Customers fit a vacuum gauge near the inlet of their diffusion pump. This port connects it to the inside of the shell. Distances are from the pump's axis.

- The shell is 539.8 mm inside and 549.8 outside, with a radial hole of 28.4 mm for the port.
- The outer end is a KF25 flange: 40 mm across, with a 15° back for the clamp and a recess for a centring ring 26 mm outside and 24 bore.
- The clamp is 16 mm wide, and its middle lies 2 mm beyond the flange's face. Its lower half is offered up from below, past a cooling tube that stands out to 287.7.
- High vacuum inside, 1 bar outside; the joint to the shell must be leak-tight.
- The seal face can't be painted, and must stay clean for years in a workshop.
- 150 a year.

The flange's shape is set by KF25, so the choices are the material, the length and the tube. I turn the whole port as one piece of stainless steel. Its seal face needs no paint against rust, and the port has no joint of its own that could leak.

The face is 304 mm from the pump's axis. The back of the clamp then lies at 304 + 2 − 8 = 298, which clears the cooling tube by 10 mm as the lower half comes up. With a length of 35 mm, the inner end reaches 269, just through the shell's wall.

The tube is 28 mm outside, 0.2 a side free in the hole, and its 24 mm bore continues that of the centring ring without a step. The 2 mm wall sees only 0.1 × 28 / 4 = 0.7 MPa from the atmosphere. The recess is 26.2 mm across and 2.5 deep. Face and recess are cut in one chucking, so they run true to each other.

The part in build123d (millimetres):

```python
"""Gauge port. The origin is the middle of the flange's face, 304 mm from the pump's axis; z points away from the pump."""

from math import radians, tan
from build123d import *

GAUGE_L = 35
KF_D = 40
KF_RIM = 3
KF_RECESS = 26.2
KF_DEEP = 2.5
KF_TUBE = 28
KF_BORE = 24
KF_SLOPE = tan(radians(15))
KF_BACK = KF_RIM + KF_SLOPE * (KF_D - KF_TUBE) / 2


def turned(*outline):
    """A solid of revolution about z from its corners (r, z)."""
    with BuildPart() as piece:
        with BuildSketch(Plane.XZ):
            Polygon(*outline, align=None)
        revolve(axis=Axis.Z)
    return piece.part


KF_FACE = [(KF_RECESS / 2, -KF_DEEP), (KF_RECESS / 2, 0), (KF_D / 2, 0), (KF_D / 2, -KF_RIM), (KF_TUBE / 2, -KF_BACK)]

result = turned((KF_BORE / 2, -KF_DEEP), *KF_FACE, (KF_TUBE / 2, -GAUGE_L), (KF_BORE / 2, -GAUGE_L))
```
